Four of these hold down a 10 kg battery, 236 mm wide, 170 mm long and 175 mm high, two at each end, in a robot that brakes at 2.5 m/s² and may jolt it upwards at 1 g. Measured from the tray floor and the battery's end face, each has one M6 thread 14 mm outside that face, in the 6 mm chassis plate under the tray's 2 mm floor, which has a clearance hole there, and a 3 mm foam pad on the battery's top, to be squeezed by about 1 mm. With the rear pair removed, the battery must come free of the front pair after sliding back 38 mm; the yearly need is 48.

One strip of 2 mm mild steel, 40 mm wide, does the job with two bends: a foot on the tray, a leg up the battery's end and a claw over its top. The claw's underside is 177 mm up, which squeezes the 3 mm pad to 2 mm. It reaches 36 mm over the battery, so a 38 mm slide clears it.

A 1 g jolt puts 25 N on each claw, about 35 mm from the foot's screw: 860 N mm over a section modulus of 22 mm³ at the screw hole is 39 MPa. In braking, two legs share 25 N at mid-height, which gives about 49 MPa at the screw hole.

The strip is laser-cut with its 6.6 mm hole, bent at 2 mm inside radius and zinc-plated.

CAD program (CadQuery, mm):

```python
"""Battery strap: a foot, a leg, and a claw over the battery's top.
z = 0 is the tray floor; y runs from the battery's middle, so its end face is at y = 85."""

import cadquery as cq

CLEAR = {3: 3.4, 4: 4.5, 5: 5.5, 6: 6.6, 8: 9}
BATTERY = (236, 170, 175)
TRAY_T = 2
STRAP_W = 40
STRAP_FOOT = 24
CLAW_L = 36
PAD_T = 3
PAD_SQUEEZE = 1

STRAP_SPOT = (0, (BATTERY[1] + 2 * STRAP_FOOT - 20) / 2)

half, high = BATTERY[1] / 2, BATTERY[2] + PAD_T - PAD_SQUEEZE

strap = (
    cq.Workplane("YZ")
    .polyline([
        (half - CLAW_L, high),
        (half, high),
        (half, 0),
        (half + STRAP_FOOT, 0),
        (half + STRAP_FOOT, TRAY_T),
        (half + TRAY_T, TRAY_T),
        (half + TRAY_T, high + TRAY_T),
        (half - CLAW_L, high + TRAY_T),
    ])
    .close()
    .extrude(STRAP_W / 2, both=True)
)

# square bends: inner radius TRAY_T, outer radius one thickness more
for y, z, radius in (
    (half, high, TRAY_T),
    (half + TRAY_T, high + TRAY_T, 2 * TRAY_T),
    (half + TRAY_T, TRAY_T, TRAY_T),
    (half, 0, 2 * TRAY_T),
):
    strap = strap.edges(cq.selectors.NearestToPointSelector((0, y, z))).fillet(radius)

strap = strap.cut(
    cq.Workplane("XY").center(*STRAP_SPOT).circle(CLEAR[6] / 2).extrude(TRAY_T)
)

result = strap
```
